An open drone motor draws field dust in with its cooling air. Stop the dust just before the windings, with something a rental mechanic can pull out sideways and wash without lifting the stator.

Heights count from the top of the base plate, positions from the shaft axis.
- The plate is 61.6 mm across, with air openings between radii of 19.2 and 28.8 mm
- A fixed round shoulder, 36.3 mm across, rises from its middle
- Coil ends hang 3.4 mm above the plate
- A spinning steel ring, 69.3 mm outside, has its lower edge at 4.2 mm
- Three leads of 3.4 mm rise at x 25.8, y −3.5, 0 and 3.5
- The air opening they rise through is lined with a rubber grommet, whose rim stands 0.6 mm above the plate

It gets warm from the windings and wet from hosing. Quantity: 2,000 a year, plus spares.

The room is a flat ring, so a sheet cut on a steel-rule die does the job at almost no tool cost. Open silicone foam lets air and water through, bears the windings' heat and bends enough to be pulled out.

At 3 mm thick it leaves 0.4 mm under the coils and 1.2 mm under the spinning ring. Over the grommet's rim there is less room, 2.8 mm, and there the fixed coils squeeze the soft foam by 0.2 mm, which harms neither. The rim also lifts the pad's outer edge beside it by up to 0.6 mm, so that only 0.6 mm is left under the spinning ring there, still enough to keep them apart. The 69 mm outside reaches beneath that ring, so air that rises past the plate's rim meets foam as well. Air from the side does not: the 1.2 mm gap above the foam stays open all round, about 250 mm² beside at most 1,450 mm² of air openings. Dust still reaches the windings that way, so the brief is only partly met. The pad must not touch a spinning ring, so the windings have to be blown out whenever the pad is washed. The 36.3 mm hole fits the shoulder closely.

A slot of 4 × 11 mm passes the three leads, which measure 3.4 × 10.4 mm together. From the central hole a plain cut from a single rule runs through the slot and out through the rim. With it the ring opens like a collar, and can be worked past leads and shoulder while the motor stays whole. The cut takes no foam away, so its lips close again; a slit 1.5 mm wide would leave more than 5 mm² open over the air opening and let dust straight through. The program draws the cut 0.1 mm wide only to part the solid: the die has one rule along its middle.

CAD program (CadQuery, mm):

```python
"""Dust filter."""

import cadquery as cq

SHOULDER_D = 36.3
FILTER_D, FILTER_T = 69, 3
PHASE_RISE_X, FILTER_SLOT = 25.8, (4, 11)  # the phase leads rise through one air window and the filter
FILTER_SLIT = 0.1  # stands for a single rule's cut, which has no width; it lets the filter be drawn out from under the stator

pad = (
    cq.Workplane("XY")
    .circle(FILTER_D / 2)
    .circle(SHOULDER_D / 2)
    .extrude(FILTER_T)
    .moveTo(PHASE_RISE_X, 0)
    .slot2D(FILTER_SLOT[1], FILTER_SLOT[0], 90)
    .cutBlind(FILTER_T)
    .moveTo(0, 0)
    .rect(FILTER_D, FILTER_SLIT, centered=(False, True))
    .cutBlind(FILTER_T)
)

result = pad
```
